- High-voltage winding of a cast-resin voltage transformer: 5774 V against a secondary of 180 turns and 57.7 V, 50 Hz, at most 35 mA.
- Wound over an insulating barrier, Ø88 and 100 mm long.
- The core's window is 130 mm high, and its earthed return leg begins 69 mm from the coil's axis.
- Terminals, from the coil's middle: the earthed one 116.5 mm towards the return leg, 46 mm aside and 60 mm down; the live one 85.5 mm the opposite way and 85 mm up. Both have solder cups for Ø3 leads.
- Resin fills everything afterwards.
- 900 a year.

The voltage ratio is 100, so the winding needs 180 × 100 = 18,000 turns. I use enamelled copper wire of 0.224 mm, which carries 35 mA at 0.9 A/mm². It is about the thinnest that I want to wind at this length.

At some 0.25 mm over the enamel, a 100 mm layer holds about 400 turns. That makes 45 layers with roughly 130 V across each, and film goes between them. The build is 16 mm, from Ø88 to Ø120, which leaves 9 mm for resin to the return leg.

The winding starts at earth. Its innermost layer lies next to the low-voltage side, so the barrier sees little stress, and the full voltage appears only outside. The earthed lead leaves at the bore and runs past the core to its terminal. The live lead leaves 2 mm below the outer surface, on the side away from the return leg. Both are sleeved to Ø3 and end in the solder cups. A sleeve in there would keep the solder off the wire, so each sleeve stops at its cup's mouth. The last 6 mm are the bare 0.224 mm wire, stripped of its enamel and tinned.

CAD program (FreeCAD, mm):

```python
"""VT primary."""

import math
import FreeCAD as App
import Part
from FreeCAD import Vector

REAR = Vector(0, 1, 0)
FRONT = Vector(0, -1, 0)
MOUNT_Y = 85
CAST_HEIGHT = 220
VT_Z = 1345
VT_AXIS = 124.5
VT_COIL = (70, 80, 88, 120, 100)
TAIL_WIRE, TAIL_Z = 3, 60  # the windings' sleeved ends
PRIMARY_WIRE = 0.224  # bare; stripped and tinned where it lies in the solder cups
TAIL_X = {"secondary": (VT_COIL[0] + VT_COIL[1]) / 4, "earthed": -VT_COIL[2] / 2 - 2}
BLOCK_THICK = 12
BLOCK_Y = MOUNT_Y + CAST_HEIGHT
ARM_Y = BLOCK_Y + BLOCK_THICK
FUSE_CAP = 33
FUSE_BODY = 192
CLIP_Z = (1205, 1205 + FUSE_BODY + FUSE_CAP)
INSERT = {5: (10, 14, 5, 10), 8: (14, 21, 8, 15), 10: (20, 28, 10, 21), "seat": (30, 55, 10, 21), "inlet": (14, 28, 8, 15), "head": (20, 36, 10, 21)}  # diameter, length, thread and its depth
SOLDER_CUP = (TAIL_WIRE + 0.1, 6)  # in the floor of an insert that takes a lead

VT_OUTLETS = [
    Vector(TAIL_X["secondary"], 0, -TAIL_Z),
    Vector(TAIL_X["secondary"], 0, TAIL_Z),
    Vector(TAIL_X["earthed"], 0, -TAIL_Z),
]  # a, n and the primary's earthed end
VT_INLET = Vector(0, ARM_Y - MOUNT_Y, CLIP_Z[1] - VT_Z)
VT_AXIS_AT = Vector(0, VT_AXIS, 0)


def swept(start, corner, end, radius, d):
    """Round wire that is bent at the corner, by a right angle."""
    heading = (corner - start).normalize()
    turned = (end - corner).normalize()
    bend_start = corner - heading * radius
    bend_end = corner + turned * radius
    bend_middle = bend_start + turned * radius + (heading - turned) * (radius / math.sqrt(2))
    path = Part.Wire([
        Part.LineSegment(start, bend_start).toShape(),
        Part.Arc(bend_start, bend_middle, bend_end).toShape(),
        Part.LineSegment(bend_end, end).toShape(),
    ])
    section = Part.Wire([Part.makeCircle(d / 2, start, heading)])
    return path.makePipeShell([section], True, False)


def ring(bore, d, width):
    base = Vector(0, 0, -width / 2)
    return Part.makeCylinder(d / 2, width, base).cut(Part.makeCylinder(bore / 2, width, base))


def winding_end(y, terminal, way, size):
    """Leaves the coil's end face at y, and turns to the solder cup of its terminal's insert. The sleeve stops at the cup's mouth; the bare wire runs on to its floor."""
    mouth = terminal - VT_AXIS_AT - way * INSERT[size][1]
    sleeved = swept(Vector(mouth.x, y, 0), Vector(mouth.x, y, mouth.z), mouth, 6, TAIL_WIRE)
    bare = Part.makeCylinder(PRIMARY_WIRE / 2, SOLDER_CUP[1] + 1, mouth - way, way)  # starts 1 inside the sleeve
    return sleeved.fuse(bare)


def make_vt_primary():
    """18,000 turns of 0.224 wire: 5774 V, earthed at the innermost layer."""
    winding = ring(*VT_COIL[2:])
    ends = [
        winding_end(0, VT_OUTLETS[2], FRONT, 5),
        winding_end(VT_COIL[3] / 2 - 2, VT_INLET, REAR, "inlet"),
    ]
    return winding.multiFuse(ends).removeSplitter()


result = make_vt_primary()
Part.show(result)
```
